Please design the receptacle half of a four-pole underfloor cable coupling. Depths are from its front rim, angles anticlockwise looking at it.

- **Plug nose:** 12.8 across at its face, 13.04 at its root, 12.3 long; it must seat at depth 12. Keyways 11.1 long, floors 5.6 from the axis: 3.4 wide at 45°, 2.0 at 135, 225 and 315°.
- **Seal:** O-ring 8.5 x 1.5 against the nose's face.
- **Pins at (±2, ±2), from behind:** 2.0 shank at 13.15 to 16.4, then a 3.0 shoulder; barrels end at 29.
- **Coupling ring:** bore 17.9; two 50° lugs reaching in to 15.8, right-hand, lead 6.4, 1.45 wide at 15.5 diameter. Seated, their middles are at 6.3. The last 15° clears 16.2. It must not work loose.
- **Rear:** cast resin brings 310 N from the cable; a 20.6 sleeve over it must stay off the ring.

Wet, 0 to 60 °C, V-0. 20,000 a year.

The seal decides the mould: one front core forms bore, ledge and gland, so no seam crosses the O-ring's seat. The outside is split along the axis. The material is PA6-GF30 V0.

The gland is 11.2 across and 1.15 deep, which squeezes the 1.5 cord by 23% when the nose reaches the ledge. Four keys, 3.2 and 1.8 wide, have 0.1 of play in their keyways.

Outside, two grooves of lead 6.4 lie between a 15.5 root and a 17.5 crest. Each opens to the rim, and its ramp lifts the lug off on undoing. A bump 0.25 high stands 0.1 in the lug's way and clears its cut-back tail. The closed end lies 10° beyond the seated lug, so the ledge ends the turn.

The split lies at 90 and 270°, in line with the closed ends. Plain grooves would be torn there: their steep lead makes one flank on each side of the split catch by up to 0.24 as the halves open. Those flanks are therefore cut back by up to 0.31, with 0.55° of draft, within 38° of the split. The front flanks that hold the seated lugs are not touched. Their ridges keep at least 1.25 of their 1.5 at the root, where 310 N on two lugs makes 18 MPa of shear.

A 23 mm collar stops the sleeve. Behind it, two ribs of 15.0 hold the resin; one alone would carry 310 N at 7 MPa. The rear is cored to a cup with 1 mm walls, whose floor stops the pins' shoulders.

The model, in CadQuery:

```python
"""Receptacle body."""

import math
import cadquery as cq

PITCH = 4
NOSE_R, FIT, PLAY = 6.4, 0.1, 0.15  # the plug's nose, its play in the bore, and that of the ring's lugs over the thread's root
BORE_L = 12
GLAND_R = 5.6
GLAND_L = 1.15
KEYS, KEY_H, KEY_AT = {45: 3.2, 135: 1.8, 225: 1.8, 315: 1.8}, 0.7, 1  # angle and width of the keys
THREAD_R, ROOT_R, LEAD = 8.75, 7.75, 6.4  # two starts, right-hand
GROOVE_W, FLANK = 1.7, 0.25  # width at the root, and the lean of each flank
LUG_ARC = 50
INLET_ARC, RAMP_ARC, RAMP_LEAD = LUG_ARC + 4, 45, 4 * LEAD  # each groove runs out through the rim
STOP_ANGLE, STOP_W, DETENT_ANGLE, DETENT_D, DETENT_H = 90, 4, 150, 6, 0.25
END_ANGLE, END_AT = STOP_ANGLE + LUG_ARC / 2, 6.6  # where a lug meets its stop, and the depth of the groove's middle there
SPLIT_PLAY = 0.02  # by which each flank stands back where the mould's halves meet, in line with the stops
DRAFT = 0.55
CHAMFER = 0.4
FILLET = 0.3
LEAN = 0.1
SLOPE = math.tan(math.radians(DRAFT))
CORE_R, RIB_W, RIB_PITCH = 6.5, 1.6, 3.2  # the rear, under the sleeve
PIN_PRESS = 0.02
SHELL_L, THREAD_L = 12, 10.5
COLLAR_R, COLLAR_T, COLLAR_FLATS = 11.5, 2.4, 22.4
BORE_R, FLOOR_AT = NOSE_R + FIT, BORE_L + GLAND_L
RECEPTACLE_L, CUP_R, CUP_AT = 25, 5.5, 16.4
RECEPTACLE_RIBS = (7.5, 18, 2)  # radius, depth of the first, count
SHANK_D = 2
SHOULDER_EDGE = 0.2
RECEPTACLE_SLEEVE_AT = SHELL_L + COLLAR_T


def turned(points):
    """A solid of revolution from (radius, depth) points."""
    outline = cq.Workplane("XZ").polyline([(r, -depth) for r, depth in points]).close()
    return outline.revolve(360, (0, 0, 0), (0, 1, 0))


def helical(r0, r1, width, depth, angle, arc, lead=LEAD):
    """A trapezoid, width wide at the thread's root, that rises at the lead from that depth and angle."""
    h0, h1 = (width / 2 + FLANK * (r - ROOT_R) for r in (r0, r1))
    path = cq.Wire.makeHelix(lead, lead * arc / 360, r0)
    return (
        cq.Workplane("XZ")
        .polyline([(r0, -h0), (r1, -h1), (r1, h1), (r0, h0)])
        .close()
        .sweep(cq.Workplane(obj=path), isFrenet=True)
        .rotate((0, 0, 0), (0, 0, 1), angle)
        .translate((0, 0, -depth))
    )


def ribs(r, first, count):
    """Outline of the ribs that the potting grips."""
    starts = [first + i * RIB_PITCH for i in range(count)]
    return [p for d in starts for p in ((CORE_R, d - LEAN), (r, d), (r, d + RIB_W), (CORE_R, d + RIB_W + LEAN))]


def pin_room():
    """The cup in the receptacle's rear, and the four seats in its floor."""
    cup = turned([(0, CUP_AT), (CUP_R - (RECEPTACLE_L - CUP_AT) * SLOPE, CUP_AT), (CUP_R, RECEPTACLE_L), (0, RECEPTACLE_L)])
    seats = (
        cq.Workplane("XY", origin=(0, 0, -CUP_AT))
        .rarray(PITCH, PITCH, 2, 2)
        .circle((SHANK_D - PIN_PRESS) / 2)
        .extrude(CUP_AT - FLOOR_AT)
    )
    return cup.union(seats).edges().filter(lambda e: abs(e.Center().z + CUP_AT) < LEAN).fillet(SHOULDER_EDGE)


def keys(play):
    """The receptacle's polarising keys, or with play the room that they need in the plug."""
    bars = cq.Workplane("XY")
    for angle, width in KEYS.items():
        bar = (
            cq.Workplane("XY", origin=(0, 0, -BORE_L))
            .center(NOSE_R - play, 0)
            .rect(2 * KEY_H, width + 2 * play)
            .extrude(BORE_L - KEY_AT + play, taper=DRAFT)
        )
        bars.add(bar.rotate((0, 0, 0), (0, 0, 1), angle))
    return bars


def groove_at(angle):
    """Depth of a groove's middle behind the receptacle's rim."""
    return END_AT + LEAD * (END_ANGLE - angle) / 360


def straight(angle):
    """A groove's section at the mould's split, led straight out both ways with draft, so that no flank catches."""
    sunk, crest = ROOT_R - FILLET, THREAD_R + PLAY
    h0, h1 = (GROOVE_W / 2 + SPLIT_PLAY + FLANK * (r - ROOT_R) for r in (sunk, crest))
    return (
        cq.Workplane("XZ", origin=(0, THREAD_R, 0))
        .polyline([(BORE_R, 0), (sunk, -h0), (crest, -h1), (crest, h1), (sunk, h0)])
        .close()
        .extrude(2 * THREAD_R)
        .rotate((0, 0, 0), (1, 0, 0), -DRAFT)
        .rotate((0, 0, 0), (0, 0, 1), angle)
        .translate((0, 0, -groove_at(angle)))
    )


def inlet():
    """Where a groove lies open to the rim, and the ramp on which its rear flank runs out and lifts the lug off."""
    start, end, shift = 360 - INLET_ARC / 2, 360 + INLET_ARC / 2, (LEAD - GROOVE_W) / 2
    return [helical(ROOT_R - FILLET, THREAD_R + PLAY, LEAD, groove_at(angle) - shift, angle, arc, lead)
            for angle, arc, lead in ((start, INLET_ARC, LEAD), (end, RAMP_ARC, RAMP_LEAD))]


def thread():
    """Two grooves, each with an inlet, a detent and a stop for a lug of the ring."""
    height, sunk = THREAD_R - ROOT_R, ROOT_R - FILLET
    stop = (
        cq.Workplane("XY")
        .box(STOP_W, 4 * height, LEAD / 2)
        .translate((STOP_W / 2, THREAD_R, -groove_at(STOP_ANGLE)))
    )
    grooves = [helical(sunk, THREAD_R + PLAY, GROOVE_W, groove_at(angle), angle, arc).cut(stop)
               for angle, arc in ((-180, 180), (0, 180), (180, 180 - INLET_ARC / 2))]
    grooves += [straight(angle).cut(stop) for angle in (STOP_ANGLE - 180, STOP_ANGLE, STOP_ANGLE + 180)]
    ridges = turned([(0, 0), (THREAD_R - CHAMFER, 0), (THREAD_R, CHAMFER), (THREAD_R, THREAD_L),
                     (sunk, THREAD_L + FLANK), (0, THREAD_L + FLANK)])
    for groove in grooves + inlet():
        ridges = ridges.cut(groove.add(groove.rotate((0, 0, 0), (0, 0, 1), 180)))
    detents = (
        cq.Workplane("XY", origin=(0, 0, -groove_at(DETENT_ANGLE) - LEAD / 4))
        .polarArray(ROOT_R + DETENT_H - DETENT_D / 2, DETENT_ANGLE, 360, 2)
        .circle(DETENT_D / 2)
        .extrude(LEAD / 2)
    )
    return ridges.union(detents)


def inside_corner(edge):
    """Whether an edge of the turned body is a square inside corner."""
    return round(edge.radius(), 3) in (CORE_R, ROOT_R) and LEAN < -edge.Center().z < RECEPTACLE_L - LEAN


mouth = BORE_R + BORE_L * SLOPE
body = (
    turned([(0, 0), (ROOT_R, 0), (ROOT_R, SHELL_L - LEAN), (COLLAR_R, SHELL_L), (COLLAR_R, RECEPTACLE_SLEEVE_AT - LEAN),
            (CORE_R, RECEPTACLE_SLEEVE_AT), *ribs(*RECEPTACLE_RIBS), (CORE_R, RECEPTACLE_L), (0, RECEPTACLE_L)])
    .edges("%CIRCLE")
    .filter(inside_corner)
    .fillet(FILLET)
    .intersect(cq.Workplane("XY").box(COLLAR_FLATS, 3 * COLLAR_R, 3 * RECEPTACLE_L))
    .union(thread())
    .cut(turned([(0, 0), (mouth + PLAY, 0), (mouth, PLAY), (BORE_R, BORE_L), (GLAND_R, BORE_L), (GLAND_R, FLOOR_AT), (0, FLOOR_AT)]))
    .union(keys(0))
    .cut(pin_room())
)

result = cq.Workplane(obj=max(body.solids().vals(), key=lambda solid: solid.Volume()))
```
